- Closes a small gearbox from above, steadies its shafts and motor, and carries a sensor board.
- Datum: the output axis; heights from the split, which is the motor's axis. Motor along +y.
- Output journal 9 mm, from 4.65 up, side load up to 71 N. Its wheel is 24.8 mm across.
- Three 2 mm pins at y = 15, 30 and 43, tops at 7.85; wheel hubs end at 4.65 and need 0.3 mm end play.
- Motor 20.1 x 15.1 x 25 mm, lying flat, front at y = 57; bosses 6.1 mm in front and 10 mm behind; terminals at x = ±6.6 behind.
- Lower half: 2.6 mm screws in 4.2 mm spigots, 1 mm high, at (0, -17.6) and (±14.9, 66).
- Deck 9.45 up, open within 22 mm of the output axis. There a 1.6 mm board lies at 11.05, with 2.2 mm holes at (-8.9, 7.8) and (-1.4, -11.8).
- Greased; 60,000 a year.

The deck leaves 9.45 mm above the split and the motor's flat takes 7.55, so the roof gets 1.5 mm (1.3 mm over the motor, to make room for its crush ribs) and ends at 9.05. I mould the shell in ABS, 29.4 mm wide round the wheels and narrower round the motor.

The output shaft runs directly in a moulded bore about 4 mm long, with 0.2 mm of play. At 71 N it sees about 71/(9 x 4) = 2 MPa, so no bush is needed.

Bosses reach down to 4.95, which leaves the hubs their 0.3 mm. Blind holes of 2.05 mm in them shut the pins in.

Motors vary in thickness, so the flat lies on two narrow ribs that crush a little when the case closes. Half-round seats in the end walls hold both bosses, and a gap in the rear wall lets the terminals out.

Three ears with recesses fit over the spigots and line up the halves. On the roof, four posts carry the board, and two of them have 2 mm pegs.

The part in CadQuery (millimetres):

```python
"""Upper case. x and y start at the output axis; z = 0 is the machine's floor, 20.55 below the split."""

import math
import cadquery as cq


def tan(degrees):
    return math.tan(math.radians(degrees))


WALL = 2
THIN = 1.5  # wall of the inner mouldings
DRAFT = 1
FINE_DRAFT = 0.6  # ribs, bores and seats
PLAY = 0.2  # running and locating fits between mouldings, on the diameter
GAP = 0.2  # seams
LEAD = 0.3  # lead-in chamfers
CLEAR_D = 2.9
BOSS_D = 5.8
NOTCH_H = 9.5
BASE_Z = NOTCH_H
FLOOR_Z = BASE_Z + WALL
SPIGOT_H = 1
MODULE = 0.5
OUTPUT_TEETH = 48
CROWN_TEETH, SECOND_TEETH, THIRD_TEETH = (30, 12), (40, 15), (45, 12)  # wheel, pinion
THIRD_Y = MODULE * (OUTPUT_TEETH + THIRD_TEETH[1]) / 2
SECOND_Y = THIRD_Y + MODULE * (THIRD_TEETH[0] + SECOND_TEETH[1]) / 2
CROWN_Y = SECOND_Y + MODULE * (SECOND_TEETH[0] + CROWN_TEETH[1]) / 2
GEAR_PINS = [(0, THIRD_Y), (0, SECOND_Y), (0, CROWN_Y)]
PIN_D, PIN_L, PIN_Z = 2, 16, 12.4
PIN_SEAT = 2.05
END_PLAY = 0.3
HUB_Z = (15.4, 25.2)
MOTOR_D, MOTOR_FLATS, MOTOR_L, MOTOR_CAP = 20.1, 15.1, 25, 5
MOTOR_BOSS = 6.1
BRUSH_BOSS = 10
MOTOR_TAG_X = 6.6
MOTOR_Y = CROWN_Y + 14
MOTOR_Z = FLOOR_Z + THIN + MOTOR_FLATS / 2
CASE_R, CASE_TOP = 14.7, 2 * MOTOR_Z - FLOOR_Z
CASE_SCREWS = [((0, -17.6), 270), ((-14.9, 66), 180), ((14.9, 66), 0)]  # place, and the way that its ear points
EAR_T, CASE_SPIGOT_D = 2.5, 4.2
CRUSH_X, CRUSH_W, CRUSH_H = 4, 0.6, 0.2  # ribs on which the motor's flats lie
JOURNAL_D = 9
ARM_AT = 210
MAGNET_AT = 250
TAIL_OUT, TAIL_IN = 4, 198  # degrees that the arm on the output shaft has turned when its magnet is over each of the board's two switches
INDEX_Z = 31.6
INDEX_POSTS = [(sx * 5.5, sy * 10.5) for sx in (1, -1) for sy in (-1, 1)]  # the first two have pegs
PCB = 1.6
BOARD_PEG_D = 2
BOARD_POST_D = 3.6


def placed(place, points):
    return [(place * cq.Location((x, y, 0))).toTuple()[0][:2] for x, y in points]


def post(d, z0, z1, at=((0, 0),), draft=DRAFT):
    """A round boss or hole, d across at z0, that narrows by its draft toward z1."""
    high = abs(z1 - z0)
    base, way = cq.Vector(0, 0, z0), cq.Vector(0, 0, math.copysign(1, z1 - z0))
    if draft:
        solid = cq.Solid.makeCone(d / 2, d / 2 - high * tan(draft), high, base, way)
    else:
        solid = cq.Solid.makeCylinder(d / 2, high, base, way)
    return cq.Workplane("XY").pushPoints(list(at)).eachpoint(lambda place: solid.moved(place))


def peg(d, z0, z1, at=((0, 0),), draft=0):
    """A peg with a lead-in at its end z1."""
    neck = z1 - math.copysign(LEAD, z1 - z0)
    tip = post(d - 2 * abs(neck - z0) * tan(draft), neck, z1, at, 45)
    return post(d, z0, neck, at, draft).add(tip)


def bore(d, z0, z1, at=((0, 0),), draft=0):
    """A hole with a lead-in at its mouth z0."""
    mouth = post(d + 2 * LEAD, z0, z0 + math.copysign(LEAD + 0.1, z1 - z0), at, 45)
    return post(d, z0, z1, at, draft).add(mouth)


def ear(at, turn, width, reach):
    """A round-ended ear about a screw hole, running back by reach to its wall."""
    return (
        cq.Workplane("XY")
        .moveTo(-reach, -width / 2)
        .lineTo(0, -width / 2)
        .threePointArc((width / 2, 0), (0, width / 2))
        .lineTo(-reach, width / 2)
        .close()
        .extrude(EAR_T, taper=DRAFT)
        .rotate((0, 0, 0), (0, 0, 1), turn)
        .translate((at[0], at[1], MOTOR_Z))
    )


roof, screws, seat = CASE_TOP - THIN, [at for at, _ in CASE_SCREWS], HUB_Z[1] + END_PLAY
half, back = MOTOR_D / 2 + GAP, MOTOR_Y + MOTOR_L + END_PLAY
split = cq.Workplane("XY", origin=(0, 0, MOTOR_Z))

# Round the wheels, and narrower round the motor.
side, end, corner = half + THIN, back + THIN, 2
case = (
    split.moveTo(-CASE_R, 0)
    .threePointArc((0, -CASE_R), (CASE_R, 0))
    .lineTo(CASE_R, MOTOR_Y - corner)
    .tangentArcPoint((-corner, corner))
    .lineTo(side, MOTOR_Y)
    .lineTo(side, end - corner)
    .tangentArcPoint((-corner, corner))
    .lineTo(-side + corner, end)
    .tangentArcPoint((-corner, -corner))
    .lineTo(-side, MOTOR_Y)
    .lineTo(-CASE_R + corner, MOTOR_Y)
    .tangentArcPoint((-corner, -corner))
    .close()
    .extrude(CASE_TOP - MOTOR_Z, taper=DRAFT)
)

inner_r, inner_end, inner_corner = CASE_R - THIN, MOTOR_Y - THIN, corner - THIN
wheel_bay = (
    cq.Workplane("XY", origin=(0, 0, MOTOR_Z))
    .moveTo(-inner_r, 0)
    .threePointArc((0, -inner_r), (inner_r, 0))
    .lineTo(inner_r, inner_end - inner_corner)
    .tangentArcPoint((-inner_corner, inner_corner))
    .lineTo(-inner_r + inner_corner, inner_end)
    .tangentArcPoint((-inner_corner, -inner_corner))
    .close()
    .extrude(roof - MOTOR_Z, taper=DRAFT)
)
case = case.cut(wheel_bay)

# the motor's cradle, with a seat for each of its bosses
cradle = (
    cq.Workplane("XY", origin=(0, (MOTOR_Y - 0.1 + back) / 2, MOTOR_Z))
    .rect(2 * half, back - MOTOR_Y + 0.1)
    .extrude(roof + CRUSH_H - MOTOR_Z, taper=FINE_DRAFT)
)
rib_y0, rib_y1 = MOTOR_Y + 2, back - MOTOR_CAP - 2
ribs = (
    cq.Workplane(cq.Plane((0, (rib_y0 + rib_y1) / 2, roof + CRUSH_H), (1, 0, 0), (0, 0, -1)))
    .pushPoints([(-CRUSH_X, 0), (CRUSH_X, 0)])
    .rect(CRUSH_W, rib_y1 - rib_y0)
    .extrude(CRUSH_H + 0.03, taper=30)
)
case = case.cut(cradle).union(ribs)
for d, y in ((MOTOR_BOSS + 0.1, MOTOR_Y), (BRUSH_BOSS + PLAY, back)):
    case = case.cut(cq.Workplane("XZ", origin=(0, y, MOTOR_Z)).circle(d / 2).extrude(2 * THIN, both=True))
case = case.cut(
    cq.Workplane("XY", origin=(0, back, MOTOR_Z)).box(2 * MOTOR_TAG_X + 2, 4 * THIN, 3)
)  # the motor's terminals

INDEX = cq.Location(
    cq.Vector(0, 0, INDEX_Z), cq.Vector(0, 0, 1), ARM_AT + MAGNET_AT + (TAIL_OUT + TAIL_IN) / 2
)  # the board's x lies midway between its switches

for at, turn in CASE_SCREWS:
    case = case.union(ear(at, turn, BOSS_D + 1, 4))

case = (
    case.cut(bore(CASE_SPIGOT_D + PLAY, MOTOR_Z, MOTOR_Z + SPIGOT_H + GAP, screws))
    .cut(post(CLEAR_D, MOTOR_Z, MOTOR_Z + EAR_T, screws, 0))
    .union(post(PIN_D + 3, roof, seat, GEAR_PINS))
    .cut(bore(PIN_SEAT, seat, PIN_Z + PIN_L + END_PLAY, GEAR_PINS))
    .union(post(JOURNAL_D + 3.4, roof, seat))
    .cut(bore(JOURNAL_D + PLAY + 0.05, seat, CASE_TOP, draft=FINE_DRAFT))
    .union(post(BOARD_POST_D, CASE_TOP, INDEX_Z, placed(INDEX, INDEX_POSTS)))
    .union(peg(BOARD_PEG_D, INDEX_Z, INDEX_Z + PCB + 0.8, placed(INDEX, INDEX_POSTS[:2])))
)

result = case
```
